- A support inside a vacuum cell: it carries a small tension spring and a ceramic bead, and is live.
- Datum: rear face of the feedthrough, distances forward from it.
- Feedthrough: 10 mm thick. The post passes through a 1.55 mm hole in its PTFE seal, which must close on it, and 1.75 mm holes in two ceramic discs.
- Bead: 3 long, hole 1.7 mm, from 55 to 58. It is threaded on from the rear and must not come off at the front.
- Spring: coiled on the post from 55 backwards, then spot welded.
- Room: a 9.8 mm bore with its axis 2.4 from the post; free to 64 forward.
- Load: 0.05 N from the spring, and knocks.
- No plating, glue or solder. 4,000 a year.

The post has to weld, stay clean unplated and fill a 1.55 hole tightly. Straight nickel wire of 1/16 inch, 1.59 mm, does all three and is cut to length with hardly any waste.

The bead needs a stop, but a separate collar would need fixing. Instead the tip is pinched flat: 3.1 wide and 0.64 thick over 1.5 mm, then flaring back to round over 1.9. A 1.7 hole cannot pass it. The bead seats on the flare at 58, where the width reaches 1.7.

That puts the tip at 61.3, inside the free length. The rear end finishes flush with the feedthrough, so the wire seals over the PTFE's whole thickness, and a 0.2 chamfer there leads it through the hole.

The part in CadQuery (millimetres):

```python
"""Post. z runs rearward from the pinched tip, at 0, to the rear end, at 61.3, which lies on the brief's datum.
Names that end in _Y count rearward from a plane 47.5 forward of that datum."""

import cadquery as cq

STAND_OUT = 20
CELL_L = 57.5  # holds 4.3 cm3
INSULATOR_T = 3
BASE_L = 4
SHOULDER_Y = CELL_L - STAND_OUT
BASE_Y = SHOULDER_Y + INSULATOR_T
FOLLOWER_Y = BASE_Y + BASE_L + INSULATOR_T
WIRE_D, WIRE_TIP = 25.4 / 16, 0.2  # nickel wire of 1/16 inch and its point
BEAD_HOLE = 1.7
BEAD_Y = -10.5
PINCH_L, PINCH_W, PINCH_T, PINCH_RUN = 1.5, 1.96 * WIRE_D, 0.4 * WIRE_D, 1.2 * WIRE_D
POST_Y = BEAD_Y - PINCH_RUN * (PINCH_W - BEAD_HOLE) / (PINCH_W - WIRE_D) - PINCH_L  # the bead seats on the flare of the pinch
POST_L = FOLLOWER_Y - POST_Y

pinch = cq.Workplane("XY").slot2D(PINCH_W, PINCH_T).extrude(PINCH_L)
flare = (
    cq.Workplane("XY", origin=(0, 0, PINCH_L))
    .slot2D(PINCH_W, PINCH_T)
    .workplane(offset=PINCH_RUN)
    .circle(WIRE_D / 2)
    .loft()
)
wire = (
    cq.Workplane("XY", origin=(0, 0, PINCH_L + PINCH_RUN))
    .circle(WIRE_D / 2)
    .extrude(POST_L - PINCH_L - PINCH_RUN)
    .faces(">Z")
    .edges()
    .chamfer(WIRE_TIP)
)

result = pinch.union(flare).union(wire)
```
